This piece closes the underside of an outdoor robot's hull and carries its battery tray and a resistor; 40 are needed a year. From its centre, x across and y along, two 12 mm side plates stand on it at x = ±174 with M5 threads at y = ±55, ±165 and ±275 (flat underneath as far as y = ±308), and two 6 mm inner walls at x = ±113 have tabs 40 mm long and 2.5 mm deep at y = ±200, which it must keep from spreading although the hull's parts scatter by some tenths. The tray is held by M4 screws from above at x = ±54, y = -91 and 159, the resistor likewise at x = -142, y = ±88, and a battery strap's tab, 16 by 6 mm, drops in at (71, -118). It meets mud and water, the tyres begin at x = ±200, and the robot may ground on a stone with 800 N anywhere between the inner walls.

The stone decides the thickness. On the 220 mm between the walls, 800 N gives 44 Nm. Spread over a strip as wide as the span, 3 mm sheet would see 133 MPa and 2 mm would see 300. Aluminium 5052-H32 yields at about 190, so 3 mm would be enough in the middle. It is not enough at the front and rear edges: there only half of that strip is left to carry the stone, 3 mm sheet would see 267 MPa, and it would stay bent. The floor is therefore 4 mm thick, which brings the edges down to 150 MPa and the middle to 75.

Everything else is an outline and holes, so the part is one flat laser-cut blank, anodised against the wet. It is 360 mm wide, to the outer faces of the side plates, and 604 mm long, which ends just before their undersides curve up.

The twelve M5 holes are 6 mm, because they have to meet threads in two separate plates. The wall slots are 6.6 by 40.6 mm, so a tab has 0.3 mm on each side before the floor holds it. The strap's slot has the same play. The tray and resistor holes are 5.4 mm, for M4 clinch nuts pressed in from below, so their screws need no spanner underneath. The nuts stand 2 mm below the sheet. Screws 8 mm long reach through them from the tray's 1.5 mm sheet, but from the resistor's 3 mm ears they would end halfway through the nut, so the resistor's designer is asked for M4 x 10 there.

CAD program (build123d, mm):

```python
"""Floor."""

from build123d import *

WALL_IN, WALL_T = 110, 6
SIDE_IN, SIDE_T = 168, 12
WALL_OUT, SIDE_OUT = WALL_IN + WALL_T, SIDE_IN + SIDE_T
SIDE_MID = SIDE_IN + SIDE_T / 2
SHEET_T = 4  # at 3, a stone under the front or rear edge would leave it bent
FLOOR_L = 604
FLOOR_SCREWS_Y = (-275, -165, -55, 55, 165, 275)
TAB_Y, TAB_L, TAB_PLAY = 200, 40, 0.6
BAR_W = 30
CROSS_Y = 100
BATTERY = (172, 290, 90)
PAD_FITTED = 4
STRAP_X = 71
STRAP_Y = -CROSS_Y - BAR_W / 2
STRAP_T = 6
STRAP_TAB = 16
BATTERY_Y = STRAP_Y + PAD_FITTED + BATTERY[1] / 2
TRAY_SCREW_PITCH = (108, 250)
RESISTOR_AT, RESISTOR_EARS = (-142, 0), 176
COARSE = {3: 4, 5: 6, 6: 7, 8: 10}  # clearance holes by thread size, wide enough for the scatter of the hull's parts
CLINCH = {3: (6.3, 1.5, 4.2), 4: (7.9, 2, 5.4)}


def grid(pitch, at=(0, 0)):
    """The four corners of a hole pattern."""
    return [(at[0] + i * pitch[0] / 2, at[1] + j * pitch[1] / 2) for i in (-1, 1) for j in (-1, 1)]


def ears(at, pitch):
    return [(at[0], at[1] + j * pitch / 2) for j in (-1, 1)]


FLOOR_SCREWS = [(way * SIDE_MID, y) for way in (-1, 1) for y in FLOOR_SCREWS_Y]
TRAY_SCREWS, RESISTOR_SCREWS = grid(TRAY_SCREW_PITCH, (0, BATTERY_Y)), ears(RESISTOR_AT, RESISTOR_EARS)


def floor_blank():
    with BuildSketch() as blank:
        RectangleRounded(2 * SIDE_OUT, FLOOR_L, 3)
        with GridLocations(WALL_IN + WALL_OUT, 2 * TAB_Y, 2, 2):
            Rectangle(WALL_T + TAB_PLAY, TAB_L + TAB_PLAY, mode=Mode.SUBTRACT)
        with Locations(*FLOOR_SCREWS):
            Circle(COARSE[5] / 2, mode=Mode.SUBTRACT)
        with Locations((STRAP_X, STRAP_Y - STRAP_T / 2)):
            Rectangle(STRAP_TAB + TAB_PLAY, STRAP_T + TAB_PLAY, mode=Mode.SUBTRACT)
        with Locations(*TRAY_SCREWS, *RESISTOR_SCREWS):
            Circle(CLINCH[4][2] / 2, mode=Mode.SUBTRACT)
    return blank.sketch


with BuildPart() as floor:
    extrude(floor_blank(), SHEET_T)

result = floor.part
```
